Design the bottom plate of a classroom quadcopter. It ties together the feet of the posts that hang under the main board, and it is the side the aircraft lands on.

- Datum: centre of the aircraft, nose toward -y.
- Fourteen posts, 5 mm across with M3 threads, stand on it at (±40, ±39), (±49, ±39), (±40, ±48) and (±12.4, 97) mm.
- Two camera brackets with M3 threads stand at (±12.4, -99), each on a foot of 7.5 x 9 mm.
- All sixteen must also line up with holes in the board above.
- A sponge, 14 mm square, is stuck on at (0, -68) and presses down with about 10 N.
- A 100 N knock on the nose sends about 88 N rearward through the two bracket fixings. Knocks of 100 N at a motor arrive through the corner posts.
- Every gram costs flight time. Dry use, 2,000 a year.

Sixteen fixings in one plane call for a flat plate. I take 2 mm glass-epoxy sheet, drilled, routed and tumbled, which needs no mould at 2,000 a year.

The outline is 113.6 mm across the wings and 204 mm long. A tongue and a tail, 32.8 mm wide, reach the nose and tail fixings. The holes are 3.4 mm, so that sixteen threads can find their places in both plates.

The nose knock is mild here: 44 N on each screw bears on 3 x 2 mm, about 7 MPa, and the tongue carries 88 N / 52 mm² = 1.7 MPa. The corner posts bend the plate locally in a motor crash, and that needs a test.

No fixing lies in the middle, so four windows of 28 x 20 mm with 5 mm corners take out 8 g. They leave a cross of 8 mm ribs. The sponge's place on the tongue stays solid.

The model, in build123d:

```python
"""Chassis."""

from build123d import *

M3_WIDE = 3.4
CHASSIS_T = 2
ROOT_X, ROOT_Y, ROOT_PITCH = 40, 39, 9  # the three posts at each corner form a right angle
ROTORS = [("front right", -1, -1, 1, 86), ("front left", 1, -1, -1, 86), ("rear left", 1, 1, 1, 90), ("rear right", -1, 1, -1, 96)]
FRAME_HOLES = [(sx * (ROOT_X + dx), sy * (ROOT_Y + dy)) for _, sx, sy, _, _ in ROTORS for dx, dy in ((0, 0), (ROOT_PITCH, 0), (0, ROOT_PITCH))]
NOSE_Y = -103
TAIL_Y = 101
TONGUE = 16.4
WING = 56.8
NOSE_SCREW = (12.4, -99)
NOSE_HOLES = [(side * NOSE_SCREW[0], NOSE_SCREW[1]) for side in (1, -1)]
TAIL_HOLES = [(side * NOSE_SCREW[0], TAIL_Y - 4) for side in (1, -1)]  # two long posts carry the tail
CHASSIS_FLANK = [(TONGUE, 60.5, 5), (26, 54.6, 10), (32, 54.5, 8), (36.5, 52.3, 5), (42.5, 52.3, 4), (45, 45.3, 3), (50.5, 44.3, 4), (53.4, 38.5, 4), (54, 34.5, 4), (WING, 31, 4), (WING, 19.5, 5), (49, 13.5, 5)]
CHASSIS_HALF = [(TONGUE, NOSE_Y, 4), *[(x, -y, r) for x, y, r in CHASSIS_FLANK], *CHASSIS_FLANK[::-1], (TONGUE, TAIL_Y, 4)]
CHASSIS_HOLES = FRAME_HOLES + TAIL_HOLES + NOSE_HOLES
LIGHTENING_W, LIGHTENING_L, LIGHTENING_R, CHASSIS_RIB = 28, 20, 5, 8  # four windows lighten it under the middle of the board
ON_FLOOR = (Align.CENTER, Align.CENTER, Align.MIN)


def outline(corners):
    """A closed outline through corners (u, v, radius)."""
    with BuildSketch(mode=Mode.PRIVATE) as sketch:
        Polygon(*[c[:2] for c in corners], align=None)
        for u, v, radius in corners:
            fillet(sketch.vertices().sort_by_distance((u, v, 0))[0], radius)
    face = sketch.sketch.face()
    return face if face.normal_at().Z > 0 else -face


def both_sides(half):
    return half + [(-x, y, r) for x, y, r in reversed(half)]


def chassis_outline():
    return outline(both_sides(CHASSIS_HALF))


with BuildPart() as chassis:
    extrude(chassis_outline(), CHASSIS_T)
    with Locations(*CHASSIS_HOLES):
        Cylinder(M3_WIDE / 2, CHASSIS_T, align=ON_FLOOR, mode=Mode.SUBTRACT)
    with BuildSketch():
        with GridLocations(LIGHTENING_W + CHASSIS_RIB, LIGHTENING_L + CHASSIS_RIB, 2, 2):
            RectangleRounded(LIGHTENING_W, LIGHTENING_L, LIGHTENING_R)
    extrude(amount=CHASSIS_T, mode=Mode.SUBTRACT)

result = chassis.part
```
